- Horizontal plate at the foot of a lifting post; a sliding bar hangs below it.
- Datum: middle between the guide blocks, x along the bar.
- Four rail blocks below, at x ±450, y ±72, each with M10 threads on a 60 square. They need one true plane.
- The post, 340 wide, is welded on top from x −227 to −2. 20 mm stiffeners run on along y 0 to x ±620.
- Absorbers on the bar strike the plate's ends at x ±660, y 0, with up to 80 kN.
- A driver passes up through the plate, sweeping x 66 to 330 and y −114 to −30.
- On top: grease divider, M5 at x −610 and −520, y −110; valves, M8 at x 75 and 295, y 105; cylinder bracket, welded at x 365, y −72.
- A chain hanger, 120 wide and 8 thick, is welded to the edge at y −185, x 25 to 145. It runs down and crosses under the bar, 663 below the plate.
- 24 a year; no mill takes this length.

This is S355 plate, 25 thick, laser cut to 1320 x 370. The absorbers set the length, since they need an edge to strike at ±660. The width leaves 15 beside the post for its weld.

All four blocks must sit in one plane, and welding on the post will bend the plate. So a strip 250 wide along the whole underside is ground 0.5 deep, once the weldment is stress-relieved and straightened to less than that. A grinder can run straight through it, where a mill would lack the travel. The chain hanger would stand in its way, so that is welded on last, in short runs, and the plane is then checked. Grinding also takes the 0.3 edge break off the underside of the window and of both ends, so these edges are broken again by hand, to the same 0.3.

The driver gets a window 290 x 92 with 8 mm corners. That leaves 11 and 15 at the ends of its sweep and 4 at each side. The window also stays 16 clear of the stiffener.

Sixteen 11 mm holes for the blocks and the M5 and M8 threads are drilled in a jig after grinding.

The model, in CadQuery:

```python
"""Guide head."""

import cadquery as cq

HEAVY = 25
STOCK, SEAT_RIM = 0.5, 5
CLEAR = {5: 5.5, 6: 6.6, 8: 9, 10: 11, 12: 13.5, 16: 17.5, 20: 22, 24: 26}
EDGE_BREAK = 0.3  # on the cut edges, as the plate is too large to tumble
BLOCK_W = 86
BLOCK_HOLES = 60
POST_W = 340
FEED_GAUGE = 144
FEED_BLOCK_X = (-35, 865)
FEED_MID = sum(FEED_BLOCK_X) / 2
HEAD_L = 1320
RAIL_CLAMP_X = 530
RELEASE = 150
DRIVER_W, DRIVER_REACH, HEAD_VALVE = 80, 65, (600, 105)
UNIT_HOLES = 220
DIVIDER_HOLES = 90
HEAD_DIVIDER = (-150, -110)


def square(side, x=0, y=0):
    return [(x + i * side / 2, y + j * side / 2) for i in (-1, 1) for j in (-1, 1)]


def row(count, pitch, middle=0):
    return [middle + (k - (count - 1) / 2) * pitch for k in range(count)]


FEED_BLOCKS = [(x, y) for x in FEED_BLOCK_X for y in row(2, FEED_GAUGE)]
RAIL_CLAMP = (RAIL_CLAMP_X, -FEED_GAUGE / 2)
DIVIDER_SCREWS = [(x, HEAD_DIVIDER[1]) for x in row(2, DIVIDER_HOLES, HEAD_DIVIDER[0])]
HEAD_VALVE_SCREWS = [(x, HEAD_VALVE[1]) for x in row(2, UNIT_HOLES, HEAD_VALVE[0])]
SEAT_W = FEED_GAUGE + BLOCK_W + 4 * SEAT_RIM
HEAD_HALF = POST_W / 2 + 15


def make_guide_head():
    """x is 415 more here than in the brief, and z = 0 is the underside before grinding. The driver travels in the window."""
    x, y = RAIL_CLAMP_X + RELEASE / 2 + 10, RAIL_CLAMP[1]
    width, height, radius = RELEASE + 2 * DRIVER_REACH + 10, DRIVER_W + 12, 8
    left, right = row(2, HEAD_L, FEED_MID)

    head = (
        cq.Workplane("XY", origin=(FEED_MID, 0, 0))
        .box(HEAD_L, 2 * HEAD_HALF, HEAVY, centered=(True, True, False))
        .faces("|Z")
        .edges()
        .chamfer(EDGE_BREAK)
    )

    # Grinding takes the edge break off both ends, so the seat's profile breaks them again
    ground = (
        cq.Workplane("XZ")
        .polyline(
            [
                (left - 1, -1),
                (right + 1, -1),
                (right + 1, STOCK + EDGE_BREAK + 1),
                (right - EDGE_BREAK, STOCK),
                (left + EDGE_BREAK, STOCK),
                (left - 1, STOCK + EDGE_BREAK + 1),
            ]
        )
        .close()
        .extrude(SEAT_W / 2, both=True)
    )
    window = (
        cq.Workplane("XY", origin=(x, y, HEAVY / 2))
        .box(width, height, 2 * HEAVY)
        .edges("|Z")
        .fillet(radius)
    )
    around_window = cq.selectors.BoxSelector(
        (x - width / 2 - 1, y - height / 2 - 1, -1),
        (x + width / 2 + 1, y + height / 2 + 1, HEAVY + 1),
        boundingbox=True,
    )
    head = (
        head.cut(ground)
        .cut(window)
        .edges("not |Z")
        .edges(around_window)
        .chamfer(EDGE_BREAK)
    )

    return (
        head.copyWorkplane(cq.Workplane("XY", origin=(0, 0, HEAVY)))
        .pushPoints([p for at in FEED_BLOCKS for p in square(BLOCK_HOLES, *at)])
        .hole(CLEAR[10])
        .pushPoints(DIVIDER_SCREWS)
        .hole(5)
        .pushPoints(HEAD_VALVE_SCREWS)
        .hole(8)
    )


result = make_guide_head()
```
